- Keeps fingers out of the pump outlet on top of a pool cleaner, while a jet of 11.5 m3/h leaves straight up.
- Datum: centre of the outlet, on the shell's seat; z up.
- The shell has a round hole of 42 mm there, in a recess of 67.6 x 88.6 mm with rounded corners. The recess is about 4.5 mm deep at the robot's front and under 1 mm at the rear.
- Two pilot holes for 2.9 mm screws lie at y ±36, along the recess's long side.
- No opening may exceed 8 mm.
- It should block little of the jet, whose reaction holds the robot on walls.
- Full sun, chlorinated or salt water, knocks from hands and pool edges.
- 60,000 needed a year.

The 8 mm limit sets the pattern. Three rings at radii of 4.4, 13 and 21.2 mm stand inside a 58 mm opening, joined by eight spokes. The widest passage is the 7.6 mm hole in the middle.

Rings are 1.2 mm wide and spokes 1.3 mm, yet together they still cover about a quarter of the 42 mm jet. That is the price of the guard, and thrust has to be measured with it fitted.

ASA stands the sun. The part is moulded with all bars drafted along the pull, so no slide is needed. Its frame, 67 x 88 mm and 6.8 mm high, leaves 0.3 mm all round in the recess. It is hollow underneath to avoid a thick section, and its upper edge is bevelled. The screw heads sit in wells 4.3 mm deep, below the surface.

CAD program (CadQuery, mm):

```python
"""Outlet grille. Guard over the pump's outlet: rings and spokes in a rounded frame from above."""

import math
import cadquery as cq

BOSS_DRAFT = 1
SIDES = (-1, 1)  # left, right
UP = (0, 0, 1)
DOWN = (0, 0, -1)
TAPPING = {2.9: (2.3, 3.2, 6.2), 3.5: (2.8, 3.9, 7.2), 4.2: (3.4, 4.6, 8.6)}
THROAT_D = 58
OUTLET_X, OUTLET_Y, OUTLET_Z, OUTLET_SCREW_Y = 33.5, 44, (231.5, 238.3), 36  # half sizes, seat and top


def tapered(*wires):
    return cq.Workplane(obj=cq.Solid.makeLoft(list(wires), True))


def peg(at, d, length, way=UP, draft=0.0):
    """A pin or hole, d across where it starts, that narrows along its way by the draft."""
    at, way = cq.Vector(*at), cq.Vector(*way)
    if not draft:
        return cq.Solid.makeCylinder(d / 2, length, at, way)
    return cq.Solid.makeCone(d / 2, d / 2 - length * math.tan(math.radians(draft)), length, at, way)


def turned(profile):
    """The (radius, z) outline turned about z."""
    return cq.Workplane("XZ").polyline(profile).close().revolve(360, (0, 0, 0), (0, 1, 0))


def clearance(at, size, depth, way=UP):
    return peg(at, TAPPING[size][1], depth, way)


def outlet_outline(less=0.0, z=0.0):
    """A closed wire at height z, each corner blended over its length."""
    x, y = OUTLET_X - less, OUTLET_Y - less
    corner = x - 6
    a, b = x - corner, y - corner
    return (
        cq.Workplane("XY", origin=(0, 0, z))
        .moveTo(-x, -b)
        .bezier([(-x, -b), (-x, -y), (-a, -y)])
        .lineTo(a, -y)
        .bezier([(a, -y), (x, -y), (x, -b)])
        .lineTo(x, b)
        .bezier([(x, b), (x, y), (a, y)])
        .lineTo(-a, y)
        .bezier([(-a, y), (-x, y), (-x, b)])
        .close()
        .val()
    )


GRILLE_H = OUTLET_Z[1] - OUTLET_Z[0]
GRILLE_SEAT, GRILLE_BAR_Z, GRILLE_RINGS = 2.5, 1.5, (4.4, 13, 21.2)  # no gap is over 8 mm

grille = tapered(
    outlet_outline(),
    outlet_outline(0.05, 1.2),
    outlet_outline(1.9, GRILLE_H - 0.7),
    outlet_outline(3, GRILLE_H),
)
grille = grille.cut(tapered(outlet_outline(2), outlet_outline(3.4, GRILLE_H - 2)))

grille = grille.union(peg((0, 0, 0), THROAT_D + 3, GRILLE_H - 1, draft=-BOSS_DRAFT))
for s in SIDES:
    grille = grille.union(peg((0, s * OUTLET_SCREW_Y, 0), 9.4, GRILLE_H - 1, draft=-BOSS_DRAFT))
for way in (UP, DOWN):
    grille = grille.cut(peg((0, 0, GRILLE_BAR_Z), THROAT_D, GRILLE_H, way, -BOSS_DRAFT))

for r in GRILLE_RINGS:
    grille = grille.union(
        turned([(r - 0.6, GRILLE_BAR_Z), (r + 0.6, GRILLE_BAR_Z), (r + 0.5, GRILLE_H - 0.8), (r - 0.5, GRILLE_H - 0.8)])
    )

spoke_start, spoke_end = GRILLE_RINGS[0], THROAT_D / 2 + 0.5
spokes = (
    cq.Workplane("XY", origin=(0, 0, GRILLE_BAR_Z))
    .polarArray((spoke_start + spoke_end) / 2, 0, 360, 8)
    .rect(spoke_end - spoke_start, 1.3)
    .extrude(GRILLE_H - 0.8 - GRILLE_BAR_Z, taper=1)
)
grille = grille.union(spokes)

for s in SIDES:
    grille = grille.cut(peg((0, s * OUTLET_SCREW_Y, GRILLE_SEAT), 6.2, GRILLE_H, draft=-1))
    grille = grille.cut(clearance((0, s * OUTLET_SCREW_Y, 0), 2.9, GRILLE_H))

result = grille
```
